- Holds a servo motor in a robot's wrist and lets a fitter tension its toothed belt.
- Datum: motor axis, with x pointing away from the driven pulley, which is 215 mm off.
- Motor: 95 mm centring rim; four M6 screws on a 115 mm circle, at 45° to x, put in from the motor's side.
- Housing: four 22 mm pads at x = ±62, y = ±16, tapped M6, level with the motor's flange face.
- Belt: its lower edge runs 11 mm above the pads; the strands pass at about y = ±28.
- Room: the housing's end is round, radius 65 mm about x = 17.
- Adjustment: ±2 mm along x.
- Pull: 670 N at peak torque.
- 150 a year, inside a sealed cover.

The belt needs its centre distance adjusted, and the housing's pads are fixed, so the plate slides on them. Four slots, 6.6 mm wide with 4 mm between end centres, give ±2 mm along the belt. Four M6 screws at about 9 kN each hold it by friction: 36 kN × 0.12 = 4.3 kN against a pull of 670 N. Bare heads would sink in, though: beside a slot each bears on only about 13.5 mm², and 9,000 / 13.5 = 670 MPa, where S235 bears about 490. So a hardened M6 washer, 12 mm across and 1.6 mm thick, goes under each; it bears on about 52 mm², with 170 MPa. The screws are M6 × 20, which through washer and plate still reach 12.4 mm into the housing.

It is a flat piece, so it is laser cut from 6 mm S235 and zinc plated. That thickness gives the motor's screws six full turns of M6 thread, tapped right through, and leaves 5 mm under the belt. The heads of the plate's own screws rise higher, but two stand between the strands and two beyond the pulley.

A 95.4 mm hole locates the motor's rim. The two corners at the round end are cut away: a square corner would lie 77 mm from the room's centre, where only 65 is free.

The model, in CadQuery:

```python
"""Motor plate."""

import cadquery as cq

CLEARANCE = {3: 3.4, 4: 4.5, 5: 5.5, 6: 6.6, 8: 9, 10: 11, 12: 13.5, 16: 17.5}

# 2 kW motor
PILOT, BOLT_CIRCLE, SCREW = 95, 115, 6
MOTOR_PLATE_BOLTS = [(x, y) for x in (-62, 62) for y in (-16, 16)]
MOTOR_PLATE_T, BELT_TAKE_UP = 6, 2

# its slots tension the belt; hardened washers go between them and the screw heads
plate = (
    cq.Workplane("XY")
    .polyline([(-74, -54), (30, -54), (48, -46), (72, -21), (72, 21), (48, 46), (30, 54), (-74, 54)])
    .close()
    .extrude(MOTOR_PLATE_T)
    .edges("|Z")
    .fillet(6)
    .faces(">Z")
    .workplane(origin=(0, 0, 0))
    .hole(PILOT + 0.4)
    .pushPoints(MOTOR_PLATE_BOLTS)
    .slot2D(2 * BELT_TAKE_UP + CLEARANCE[6], CLEARANCE[6])
    .cutThruAll()
)

# the motor's screws: the thread runs through the plate at its full diameter
result = (
    plate.faces(">Z")
    .workplane(origin=(0, 0, 0))
    .polarArray(BOLT_CIRCLE / 2, 45, 360, 4)
    .hole(SCREW)
)
```
